One seal has to keep the two chambers of a double-acting air cylinder apart.

- Bore: 20 H8, honed and hard anodised.
- Piston: 19.88 mm across, with a groove 14 mm in diameter and 1.7 mm wide. The seal is stretched over the piston to reach it.
- Pressure: up to 10 bar, from either side in turn.
- Speed: up to 500 mm/s, over a 30 mm stroke.
- Friction: the cylinder must start at 0.5 bar, where it pulls with only 11.8 N in all, and a rod seal takes its share.
- Grease is put in once, for life; the air is filtered and unlubricated, at −10 to 60 °C.
- 20,000 a year.

Pressure changes sides, and the groove is only 1.7 mm wide, so a pair of lip seals has no room. One symmetrical ring seals both ways.

Its section is tall and narrow: a round crown and a round foot, each 1.4 mm wide, joined by a 0.9 mm waist. The crown touches the bore in a narrow band. The waist gives way under squeeze and holds grease beside it. Both keep friction down for the 0.5 bar start.

Free, the ring measures 13.8 mm inside and 20.3 mm outside. The 3.25 mm section is pressed into 3.0 mm, a squeeze of 8%.

Nitrile of 70 Shore A stretches over the piston and suits the grease. The mould parts 0.4 mm off the ring's mid-plane, which puts the flash 35° round from the top of the crown and off the sealing band.

The part in CadQuery (millimetres):

```python
"""Piston seal. A narrow two-way ring about z = 0: a round crown and foot, with a waist between them."""

import math

import cadquery as cq

BORE_D = 20
PISTON_GROOVE_D = 14
CROWN_W, WAIST_W, WAIST_R = 1.4, 0.9, 0.5  # piston seal; its waist gives way and holds grease
CROWN_SQUEEZE, FOOT_SQUEEZE = 0.15, 0.1  # 8% in all, on a section moulded to ISO 3302 class M1

inner, outer = PISTON_GROOVE_D / 2 - FOOT_SQUEEZE, BORE_D / 2 + CROWN_SQUEEZE
foot_x, crown_x = inner + CROWN_W / 2, outer - CROWN_W / 2

# centre of a waist fillet, from the centre of the round it touches
reach = CROWN_W / 2 + WAIST_R
fillet_y = WAIST_W / 2 + WAIST_R
fillet_x = math.sqrt(reach**2 - fillet_y**2)
# where the fillet meets the round
touch_x, touch_y = (v * CROWN_W / 2 / reach for v in (fillet_x, fillet_y))

seal = (
    cq.Workplane("XZ")
    .moveTo(foot_x + touch_x, touch_y)
    .threePointArc((inner, 0), (foot_x + touch_x, -touch_y))
    .tangentArcPoint((foot_x + fillet_x, -WAIST_W / 2), relative=False)
    .lineTo(crown_x - fillet_x, -WAIST_W / 2)
    .tangentArcPoint((crown_x - touch_x, -touch_y), relative=False)
    .threePointArc((outer, 0), (crown_x - touch_x, touch_y))
    .tangentArcPoint((crown_x - fillet_x, WAIST_W / 2), relative=False)
    .lineTo(foot_x + fillet_x, WAIST_W / 2)
    .tangentArcPoint((foot_x + touch_x, touch_y), relative=False)
    .close()
    .revolve(360, (0, 0, 0), (0, 1, 0))
)

result = seal
```
